- Job: lets an M6 bolt be tightened hard through a rubber mount without crushing it.
- Datum: the rubber's face under the bolt's head.
- Rubber: 14 mm high when free, 25 mm outside, bore 10.4 mm. It should end up pressed by about 1 mm and grip the part.
- The rubber sits in an aluminium ear with a 16 mm hole, open at one side through a 13 mm gap. The two ears of a wiper unit open away from each other. If the rubber fails, the ear must not pull off over the bolt's head.
- Bolt: M6, tightened to about 9 kN against the car's body.
- Wet, with salt.
- 200,000 a year, two for each wiper unit.

The bolt's force has to run through steel, so the part is a tube with a flange.

The tube reaches 13 mm from the flange. The 14 mm rubber is therefore pressed by 1 mm when the tube's end meets the body. A bore of 7 mm passes the bolt, and a 2 mm wall gives 11 mm outside, which stretches the rubber by nearly 6%. The wall's 56.5 mm² carries 9 kN at 159 MPa, and the 40 mm² of its chamfered end at 225 MPa, which the steel bears once cold-forming has hardened it.

The flange is 22 mm across and 1.5 mm thick. It overlaps the rim of the ear's 16 mm hole by 3 mm, so the ear cannot pull off over the bolt's head, even without the rubber's help. The ear's 13 mm gap would let the 11 mm tube out sideways, but the two ears open away from each other: as one tube moves toward its gap, the other meets the closed side of its hole after 2.5 mm. So neither ear slips off while both bolts hold.

Soft C10C is cold-formed: a cup is extruded, its solid end is upset to the flange, and the web is pierced. That wastes little steel and needs no turning. Zinc protects it.

The part in OpenSCAD (millimetres):

```openscad
// Mount sleeve. z = 0 is the middle of the free rubber; its face under the bolt's head is at z = -7, and the tube runs from there toward +z.

$fn = 96;

MOUNT_H = 14;
SLEEVE_D = 11;
SLEEVE_WALL = 2;
SLEEVE_L = 13;
SLEEVE_FLANGE = [22, 1.5];  // under the bolt's head, and wider than the ear's hole

// A half section of (r, z).
module sleeve_outline() {
    r = SLEEVE_D / 2;
    bore = SLEEVE_D / 2 - SLEEVE_WALL;
    flange = SLEEVE_FLANGE[0] / 2;
    seat = -MOUNT_H / 2;
    face = seat - SLEEVE_FLANGE[1];
    end = seat + SLEEVE_L;

    polygon([
        [bore, face],
        [flange - 0.3, face],
        [flange, face + 0.3],
        [flange, seat],
        [r, seat],
        [r, end - 1],
        [r - 0.5, end],
        [bore, end]
    ]);
}

rotate_extrude() sleeve_outline();
```
